When a 690 V, 125 A switch opens, an arc follows each moving contact. Plates standing across its path are to draw the arc in, split it and cool it. Distances in mm: r from the rotor's axis, x from the pole's centre.
- A pack of knives, x 4 to 11, sweeps past out to r 20.8 without touching.
- Beside it the rotor's arms sweep x 0 to 3.65, out to r 19.
- The housing offers two slots, each 1.7 wide. One, in the floor, runs from r 14.9 to 24.4 and x 11.8 to 14. The other, in a post opposite, runs from r 21.8 to 24.4 and x 1.2 to 3.
- Plates stand in pairs, 4.4 apart, and are dropped in by hand before the housing closes.
- No mechanical load; short, intense heat, 10,000 operations.
- 960,000 a year, so the cost of each one counts.

The plate has to surround the knives' path closely, yet be held only at its ends. It is blanked in one stroke from 1.5 mm steel DC01. Steel is magnetic, so it draws the arc toward itself, as copper or brass would not. Zinc plating keeps off rust.

A notch 8.5 mm wide lets the knives through, with 0.75 mm free on each side and at its root, r 21.5.

The two legs differ. The outer one runs in to r 15, lies in the floor's slot for most of its width and keeps the plate upright. The inner one stops at r 19.5, because the rotor's arms pass at r 19. Its back corner stands in the post's slot.

From end to end the plate is 12.6 mm, against 12.8 mm between the bottoms of the slots. So it is trapped once the housing is shut, and needs no fastening. Corners are rounded by 0.5 to 0.7 mm.

The part in OpenSCAD (millimetres):

```openscad
// Arc plate.

$fn = 96;

PITCH = 35;
GAP = 3;
WALL = 2;
FACE = (PITCH - GAP) / 2;
BAR = 3;
STATION = 7.5;
KNIFE_T = 2;
ARM_R = 19;
ARC_T = 1.5;
ARC_R = 15;
ARC_ROOT = 21.5;
ARC_BACK = 24.2;

function unit(v) = v / norm(v);

// Arc of radius r that rounds corner p between its neighbours a and b.
function corner(a, p, b, r) =
    let (
        u = unit(a - p),
        v = unit(b - p),
        half = acos(u * v) / 2,
        centre = p + unit(u + v) * r / sin(half),
        start = p + u * r / tan(half) - centre,
        from = atan2(start[1], start[0]),
        sweep = sign(cross(-u, v)) * (180 - 2 * half),
        steps = ceil($fn * abs(sweep) / 360)
    )
    [for (i = [0 : steps]) centre + r * [cos(from + sweep * i / steps), sin(from + sweep * i / steps)]];

// Draws a polygon; the third number rounds that corner.
module outline(points) {
    n = len(points);
    xy = [for (p = points) [p[0], p[1]]];
    polygon([
        for (i = [0 : n - 1])
            each corner(xy[(i + n - 1) % n], xy[i], xy[(i + 1) % n], points[i][2])
    ]);
}

ARC_OUT = FACE - WALL - 0.1;
ARC_NOTCH = BAR / 2 + KNIFE_T + 0.75;
ARC_PLATE = [
    [ARC_OUT, ARC_BACK, 0.5],
    [1.3, ARC_BACK, 0.5],
    [1.3, ARM_R + 0.5, 0.7],
    [STATION - ARC_NOTCH, ARM_R + 0.5, 0.7],
    [STATION - ARC_NOTCH, ARC_ROOT, 0.7],
    [STATION + ARC_NOTCH, ARC_ROOT, 0.7],
    [STATION + ARC_NOTCH, ARC_R, 0.7],
    [ARC_OUT, ARC_R, 0.7]
];

linear_extrude(height = ARC_T, center = true)
    outline(ARC_PLATE);
```
